The cuff holds a powered rehabilitation glove on a stroke patient's wrist, and takes any tug on the air hose so that the fingers don't feel it.

Measured along the arm from the cuff's rear edge:
- Under it lies the glove's body, at the wrist a flattened oval 59 mm wide and 44 thick, with 15 mm flats.
- On the palm side the body starts only at 31 mm, and an entry slit near the middle parts it from there to its front edge at 52 mm. The cuff should cover most of the slit once closed.
- A soft pad that carries the hose is sewn to the back of the wrist and needs the first 24 mm.
- A 1 mm thick hook tape, 20 mm wide, sits inside the closure; a thumb strap with a hook patch 27 mm wide lands on top of it.
- One carer opens and closes it with the patient's hand lying palm up.
- It carries the glove and part of the hose, under 0.3 kg, against skin for a therapy session.

Quantity: 20 a year.

A carer has to close this over a limp wrist from the palm side, so it is one open band with a flap, not a tube. I cut it by knife from 2 mm faced neoprene, which is soft on the skin and gives hook tape a nap to hold. A laser would burn hydrogen chloride out of the neoprene, which is toxic and corrosive.

The band is 33 mm wide, room enough for the hose pad's 24. In the flat it is about 233 mm long: a 13 mm underlap, once round the wrist, then the flap. The second half of the turn has a slightly larger radius, 23.5 mm after 22, so that the flap arrives 3 mm higher and clears the underlap and the hook tape.

Over the palm the band widens into the flap, whose front edge reaches 56 mm from the rear edge. That covers most of the entry slit and gives the thumb strap a place to land. The flap's outline is one smooth curve with no corner to lift.

The part in build123d (millimetres):

```python
"""Cuff, closed as worn: X runs across the palm from the underlap's end, Y along the arm from the rear edge, Z out of the palm from the underlap's inner face."""

import math
from build123d import *

NEOPRENE = 2
TAPE = 1
WRIST_R, WRIST_FLAT = 22, 15  # the hand's section is a slot: outside radius of the body, flat at the wrist
CUFF_W, CUFF_UNDERLAP = 33, 13
FLAP_Z = WRIST_R + NEOPRENE + TAPE  # the flap's underside, from the wrist's middle, which lies at z = -WRIST_R
FLAP_RUN, FLAP_DROOP, FLAP_R = WRIST_FLAT, 25, FLAP_Z  # flat across the wrist, then it droops with the cuff under it
FLAP_TAIL, FLAP_BACK, FLAP_FRONT = 29, 7, 56


def roll_length(angle, radius, t):
    return math.radians(abs(angle)) * (radius + t / 2)


def roll_move(angle, radius, t):
    """The move through one roll of a cloth that lies on z = 0; a positive angle turns up."""
    centre = radius + t if angle > 0 else -radius
    return Pos(0, 0, centre) * Rot(0, -angle, 0) * Pos(0, 0, -centre)


def lay(runs, t):
    """Runs are (flat length, angle, inside radius); gives the rolls as (start in the flat, angle, radius), and where the last one ends."""
    rolls, x = [], 0
    for flat, angle, radius in runs:
        rolls.append((x + flat, angle, radius))
        x += flat + roll_length(angle, radius, t)
    return rolls, x


def wrapped(pattern, t, rolls):
    """A flat cloth pattern, rolled across its X."""
    face = pattern.face()
    box = face.bounding_box()

    def across(x):
        cut = Edge.make_line((x, box.min.Y - 1), (x, box.max.Y + 1)) & face
        ends = [v.Y for v in cut.vertices()]
        return Face(Wire.make_polygon([(0, min(ends), 0), (0, max(ends), 0), (0, max(ends), t), (0, min(ends), t)]))

    def flat(x0, x1):
        return Solid.extrude((face & Pos((x0 + x1) / 2, box.center().Y) * Rectangle(x1 - x0, box.size.Y + 2)).face(), (0, 0, t))

    place, x, lengths = Location(), box.min.X - 1, []
    for start, angle, radius in rolls:
        run = roll_length(angle, radius, t)
        lengths.append(place * flat(x, start))
        place = place * Pos(start, 0, 0)
        steps = [across(start + run * k / 6) for k in range(7)]
        if all((s.center() - steps[0].center()).length + abs(s.area - steps[0].area) < 1e-6 for s in steps):
            axis = Axis((0, 0, radius + t), (0, -1, 0)) if angle > 0 else Axis((0, 0, -radius), (0, 1, 0))
            lengths.append(place * Solid.revolve(steps[0], abs(angle), axis))
        else:
            lengths.append(place * Solid.make_loft([(roll_move(angle * k / 6, radius, t) * s).outer_wire() for k, s in enumerate(steps)]))
        x = start + run
        place = place * roll_move(angle, radius, t) * Pos(-x, 0, 0)
    lengths.append(place * flat(x, box.max.X + 1))
    with BuildPart() as cloth:
        add(lengths)
    return cloth.part


def cuff_runs(proud):
    """Round the little finger's side, the back and the thumb's side, and over the underlap; for a layer that lies proud of the cuff's inside."""
    return [(CUFF_UNDERLAP, -180, WRIST_R + proud), (WRIST_FLAT, -180, (WRIST_R + FLAP_Z) / 2 + proud), (FLAP_RUN, -FLAP_DROOP, FLAP_R + proud)]


def cuff_outline(t, proud):
    rolls, tail = lay(cuff_runs(proud), t)
    droop = rolls[2][0]
    top = droop - FLAP_RUN
    with BuildSketch() as pattern:
        with BuildLine():
            Polyline((top, CUFF_W), (0, CUFF_W), (0, 0), (top, 0))
            Spline((top, 0), (droop, FLAP_BACK - 2), (tail + FLAP_TAIL - 8, FLAP_BACK + 8), (tail + FLAP_TAIL, 32), (tail + FLAP_TAIL - 10, FLAP_FRONT - 6), (droop, FLAP_FRONT), tangents=((1, 0), (-1, 0)))
            Spline((droop, FLAP_FRONT), (top, CUFF_W), tangents=((-1, 0), (-1, 0)))
        make_face()
    return pattern.sketch, rolls


def cuff_flat():
    pattern, rolls = cuff_outline(NEOPRENE, 0)
    return pattern, NEOPRENE, rolls


result = wrapped(*cuff_flat())
```
